Design the output shaft of a steering servo for model cars. It takes torque from a gear to the horn and turns the position sensor. Heights are in mm above the top face of the lower bearing.

- Sensor: plastic rotor with a 2 × 4 slot, from −6.5 to −3.5, to be driven without play.
- Lower bearing: bore 4, from −2.5 to 0. Upper bearing: bore 6, from 8.7 to 11.7.
- Output gear: 3 thick, from 3.2 to 6.2. Its hole is 5.57 round with two flats 4.785 apart, parallel to the sensor's slot.
- Passing gears leave a radius of 2.7 between 0.3 and 1.2, and 3.5 between 6.6 and 8.3.
- The case's hole is 6.3 and ends at 12.5.
- Horn: 25-tooth spline, 5.9 across, above the case, held by an M3 screw.
- Loads: 0.8 N m at stall, with 40 N sideways on the horn.
- Quantity: 20,000 a year.

The spline's flutes are only 0.74 mm apart, and there are flats and a tang as well. Metal injection moulding forms all of them at once, and 20,000 a year justify the tool. The material is 42CrMo4. At the spline's 5.1 mm root, round the M3 thread, 0.8 N m gives about 35 MPa.

Both journals are ground 0.005 mm under the bearings' bores, so they slide in with almost no play. The neck between the lower bearing and the gear is 4.6 mm across, which clears the passing gear by 0.4 mm.

The gear's seat is 5.6 mm with flats 4.8 apart. That is a heavy press, 0.03 mm on the round and 0.015 mm on the flats, and takes some 2 kN. Moulding alone holds these sizes only to about ±0.02 mm, so the seat's round and flats must be ground too. A 6.5 mm collar stops the gear at its height. The tang is 2.04 mm thick and spreads the 2 mm slot slightly, which takes out the play. The spline has 0.25° of draft and a chamfered tip. Under a countersink and a short counterbore, the thread runs to 6 mm deep.

The model, in CadQuery:

```python
"""Output shaft. The top face of the lower bearing, from which the brief measures heights, is at z = 14. The plain upper journal runs on through the case's hole, up to the flutes."""

from math import cos, pi, radians, sin, tan
import cadquery as cq

DECK_TOP = 14.0
GEAR_ROOM = 0.3  # between a gear and a wall
WASHER_T = 0.2
LEAD_IN = 0.3
GEAR_1_LENGTH = 2.8
STUB_PROUD = 0.1  # a stub stands out of its wheel, so that only the pinion's smooth end runs on the thrust face
WHEEL_1_Z = DECK_TOP + GEAR_ROOM
GEAR_1_Z = WHEEL_1_Z - STUB_PROUD
GEAR_3_Z = GEAR_1_Z + GEAR_1_LENGTH + WASHER_T
SPLINE_TEETH, SPLINE_D, SPLINE_ROOT, SPLINE_LAND, SPLINE_DRAFT = 25, 5.9, 5.1, 0.14, 0.25
SPLINE_TOP, SPLINE_L, SPLINE_CHAMFER = 30.5, 3.8, 0.5
HORN_SINK, HORN_BORE, HORN_BORE_L = 4.2, 3.1, 1.2
HORN_THREAD = 3.0
HORN_THREAD_L = 6.0
HORN_DRILL = 2.5
HORN_DRILL_L = 7.2
SHAFT_Z, COLLAR_D, NECK_D, SHAFT_PLAY = 8.3, 6.5, 4.6, 0.15
OUTPUT_Z = GEAR_3_Z
OUTPUT_FACE = 3.0
WHEEL_SEAT_D = 5.6
WHEEL_FLATS = 4.8
TANG_D, TANG_T, TANG_L = 3.8, 2.04, 2.7  # drives the potentiometer
UPPER_BORE, UPPER_Z = 6.0, 22.7  # MR106-2RS, C0 220 N
LOWER_BORE = 4.0  # 618/4, C0 180 N
JOURNAL_PLAY = 0.005


def drafted(corners, height, angle):
    """A level polygon, its corners counterclockwise, raised by the height, its sides leaning in by the draft angle."""
    up = cq.Vector(0, 0, 1)
    count = len(corners)
    inward = [up.cross((corners[(i + 1) % count] - corners[i]).normalized()) for i in range(count)]
    inset = height * tan(radians(angle))
    upper_corners = []
    for i, corner in enumerate(corners):
        before, after = inward[i - 1], inward[i]
        upper_corners.append(corner + (before + after) * (inset / (1 + before.dot(after))) + up * height)
    outlines = [corners, upper_corners]
    for i in range(count):
        j = (i + 1) % count
        outlines.append([corners[i], corners[j], upper_corners[j], upper_corners[i]])
    faces = [cq.Face.makeFromWires(cq.Wire.makePolygon(outline, close=True)) for outline in outlines]
    return cq.Workplane(obj=cq.Solid.makeSolid(cq.Shell.makeShell(faces)))


def turned(points):
    """A turned outline of (radius, height) points, revolved about z."""
    return cq.Workplane("XZ").polyline(points).close().revolve(360, (0, 0), (0, 1))


def serration(z):
    """The corners of the horn spline's section at height z."""
    corners = []
    for k in range(2 * SPLINE_TEETH):
        r = (SPLINE_ROOT if k % 2 else SPLINE_D) / 2
        turns = [pi * k / SPLINE_TEETH + side * SPLINE_LAND / (2 * r) for side in (-1, 1)]
        corners += [cq.Vector(r * cos(turn), r * sin(turn), z) for turn in turns]
    return corners


tang, lower, neck, wheel, collar, upper, spline = (d / 2 for d in (TANG_D, LOWER_BORE - JOURNAL_PLAY, NECK_D, WHEEL_SEAT_D, COLLAR_D, UPPER_BORE - JOURNAL_PLAY, SPLINE_D))
wheel_top, collar_top, foot, top = OUTPUT_Z + OUTPUT_FACE, UPPER_Z - SHAFT_PLAY, SPLINE_TOP - SPLINE_L, SPLINE_TOP
thread, drill, bore = HORN_THREAD / 2, HORN_DRILL / 2, HORN_BORE / 2

shaft = turned([(0, SHAFT_Z), (tang - LEAD_IN, SHAFT_Z), (tang, SHAFT_Z + LEAD_IN), (tang, SHAFT_Z + TANG_L), (lower, SHAFT_Z + TANG_L + LEAD_IN), (lower, DECK_TOP),
                (neck, DECK_TOP), (neck, OUTPUT_Z - 2 * LEAD_IN), (wheel, OUTPUT_Z + LEAD_IN), (wheel, wheel_top), (collar, wheel_top), (collar, collar_top),
                (upper, collar_top), (upper, foot - LEAD_IN), (spline + 0.02, foot), (0, foot)])
shaft = shaft.union(drafted(serration(foot), SPLINE_L, SPLINE_DRAFT))
shaft = shaft.cut(turned([(spline - SPLINE_CHAMFER, top), (spline + 1, top - SPLINE_CHAMFER - 1), (spline + 1, top)]))

for flats, end in ((WHEEL_FLATS, wheel_top), (TANG_T, SHAFT_Z + TANG_L)):
    shaft = shaft.cut(
        cq.Workplane("XY", origin=(0, 0, SHAFT_Z))
        .pushPoints([(0, side * (flats + COLLAR_D) / 2) for side in (-1, 1)])
        .rect(COLLAR_D, COLLAR_D)
        .extrude(end - SHAFT_Z)
    )

# the tang's lead-in
lead_in = (
    cq.Workplane("YZ")
    .polyline([(TANG_T / 2 - LEAD_IN, SHAFT_Z), (TANG_T / 2, SHAFT_Z), (TANG_T / 2, SHAFT_Z + LEAD_IN)])
    .close()
    .extrude(TANG_D, both=True)
)
shaft = shaft.cut(lead_in).cut(lead_in.mirror("XZ"))

shaft = shaft.cut(turned([(0, top - HORN_DRILL_L - drill / tan(radians(59))), (drill, top - HORN_DRILL_L), (drill, top - HORN_THREAD_L), (thread, top - HORN_THREAD_L),
                          (thread, top - HORN_BORE_L), (bore, top - HORN_BORE_L), (bore, top - HORN_SINK / 2 + bore), (HORN_SINK / 2, top), (0, top)]))

result = shaft
```
